A robot's charging dock needs a dark, wipeable front panel where the robot backs up to it. The housing's front is flat over a width of 309 mm and from 20 to 316 mm above the floor. Two sprung contacts with 16 mm threaded bodies and 24 mm flanges pass through it 40 mm on either side of the middle at height 140, and a beacon with a 16 mm body and a 20 mm flange passes at the middle, at 178. Their nuts tighten behind the housing's wall. The robot parks against the contacts several times a day, and 150 docks are built a year.

The panel is flat and mainly there for looks, so I cut it by laser from 2 mm black acrylic. The colour goes right through, so scuffs show less than on paint, and the laser leaves a clean edge.

It is 304 x 208 mm with 22 mm corners, and sits from 103 to 311 mm above the floor. That keeps it on the flat part of the housing, with 2.5 mm to spare at each side and 5 at the top, so no edge lifts over the housing's rounding.

Three 16.5 mm holes give the threaded bodies 0.25 mm of play all round. The flanges cover the holes by at least 1.5 mm, even with a body pushed to one side. Glue holds the panel, and the three flanges also clamp it to the housing, so the push of a parking robot only presses it against the wall behind.

CAD program (FreeCAD, mm):

```python
"""Dock face, drawn lying flat: Y is up and Z points at the robot. The origin is the middle of its back, 207 above the floor."""

import FreeCAD as App
import Part
from FreeCAD import Vector

DOCK_FACE, DOCK_FACE_THICK = (304, 208, 207), 2  # width, height, middle
PLUNGER_D = 16
CONTACT_X = (-40, 40)
CONTACT_Z = 140
REAR_Z = 178
REAR_BARREL = (16, 24)


def dock_ports():
    """For the two plungers and the beacon, as (diameter, x, z)"""
    return [*((PLUNGER_D + 0.5, x, CONTACT_Z) for x in CONTACT_X), (REAR_BARREL[0] + 0.5, 0, REAR_Z)]


width, height, middle = DOCK_FACE
p = Part.makeBox(width, height, DOCK_FACE_THICK, Vector(-width / 2, -height / 2, 0))
corners = [e for e in p.Edges if abs(e.CenterOfMass.z - DOCK_FACE_THICK / 2) < 1e-6]
p = p.makeFillet(22, corners)
for d, x, z in dock_ports():
    p = p.cut(Part.makeCylinder(d / 2, DOCK_FACE_THICK + 2, Vector(x, z - middle, -1)))

result = p
Part.show(result)
```
